The white side door of our field robot ends in a slanting edge, and beyond it the dark nose looks bare. We want a raised white cover on the left of the nose that carries the door's edge line on. It has no other job, and 40 a year are needed.

It stands on the flat side of the nose. Measure in that plane from the lower front fixing, x to the rear and y upward. Three aluminium bosses, 15.9 mm across and 25 mm long, stand on the nose at (0, 0), (210, 0) and (42, 88), and your part is held by their outer ends. Screws come through the nose from behind.

The door's edge runs from (30, 194) to (750, -230); stay 20 mm away from it. Below, stay above y = -100. Ahead, you are free to x = -130. It gets rain, dust and the odd knock.

This is a shallow triangular tray, open toward the nose. At 40 a year a mould would not pay, so it is laser cut and folded from 1.9 mm 5052 sheet, which can be welded to the aluminium bosses.

The rear edge runs parallel to the door's, 24 mm away. The lower edge is level, 54 mm below the lower fixings, and the front edge closes the triangle: 493 mm long and 215 high.

The 25 mm bosses and the sheet set the height at 26.9 mm. Each side slopes in by 30 mm, about 42 degrees, so a knock glances off. The face left inside the slopes still covers all three bosses. The rims are cut square and set back, so that their inner edges rest on the nose and their outer edges stand 1.4 mm off it. The sheet thus ends 1.6 mm inside the outline above, and measures 484 by 212 mm over all. The folds have a 4 mm inside radius, and the slopes meet at the corners in narrow seams. Folding alone leaves an open notch at each corner of the face, about 10 mm wide and up to 25 mm long: it shows, and lets in rain and dust. Before coating, a piece of the same sheet is therefore welded into each notch, the seams are welded shut and all is dressed flush; the model shows the tray in that state. A cut-out 6 mm wide and 3 mm deep, in the middle of the lower rim, drains the tray. With no screw in the face, the outside is then plain. It is powder coated white after welding.

The model, in CadQuery:

```python
"""Left quarter panel, on the flat side of the nose: x to the rear, y up the side, z outward from the nose.

The brief's zero, the lower front fixing, lies at (-1400, 266.9, 0) here. QUARTER gives heights above the ground, which uphill turns into y.
"""

import cadquery as cq
from math import atan2, cos, radians, sin, tan

SKIN = 1.9
BEND_R = 4
LEAN = 8.5
CREASE_Z = 779
QUARTER = [(-1362, 1203), (-1490, 990), (-997, 990)]
QUARTER_BEVEL = 30
DRAIN_W, DRAIN_H = 6, 3  # cut-out in the lower rim
BOSS_L = 25


def uphill(z):
    """How far up the leaning side a height lies."""
    return (z - CREASE_Z) / cos(radians(LEAN))


QUARTER_RIM = [cq.Vector(y, uphill(z), 0) for y, z in QUARTER]
SPANS = [(QUARTER_RIM[k - 1] - QUARTER_RIM[k - 2]).Length for k in range(3)]  # the edge opposite each corner
CENTRE = sum((p * span for p, span in zip(QUARTER_RIM, SPANS)), cq.Vector()) * (1 / sum(SPANS))  # where the lines that halve the corners meet


def tray_side(a, b):
    """The slope along one edge of the rim with its share of the face, mitred on the lines that halve the corners."""
    way = (b - a).normalized()
    inward = cq.Vector(0, 0, 1).cross(way)
    top = BOSS_L + SKIN
    slope = atan2(top, QUARTER_BEVEL)
    back = (BEND_R + SKIN) * tan(slope / 2)  # from the crease to the ends of the bend
    bend_x, bend_z = QUARTER_BEVEL - back * cos(slope), top - back * sin(slope)
    side = (
        cq.Workplane(cq.Plane(origin=a, xDir=inward, normal=way))
        .moveTo(SKIN / sin(slope), 0)  # the rim is cut square to the slope and stands on z = 0
        .lineTo(SKIN / tan(slope) * cos(slope), SKIN * cos(slope))
        .lineTo(bend_x, bend_z)
        .tangentArcPoint((QUARTER_BEVEL + back, top), relative=False)
        .lineTo(QUARTER_BEVEL + 100, top)
        .lineTo(QUARTER_BEVEL + 100, BOSS_L)
        .lineTo(QUARTER_BEVEL + back, BOSS_L)
        .tangentArcPoint((bend_x + SKIN * sin(slope), bend_z - SKIN * cos(slope)), relative=False)
        .close()
        .extrude((b - a).Length)
    )
    share = (
        cq.Workplane("XY")
        .workplane(offset=-1)
        .polyline([(p.x, p.y) for p in (a, b, CENTRE)])
        .close()
        .extrude(BOSS_L + SKIN + 2)
    )
    return side.intersect(share)


# the corners are shown filled, welded and dressed flush
top_corner, front_corner, rear_corner = QUARTER_RIM
part = (
    tray_side(top_corner, front_corner)
    .union(tray_side(front_corner, rear_corner))
    .union(tray_side(rear_corner, top_corner))
)

drain = (front_corner + rear_corner) * 0.5
result = part.cut(cq.Workplane("XY", origin=(drain.x, drain.y, 0)).box(DRAIN_W, 20, 2 * DRAIN_H))
```
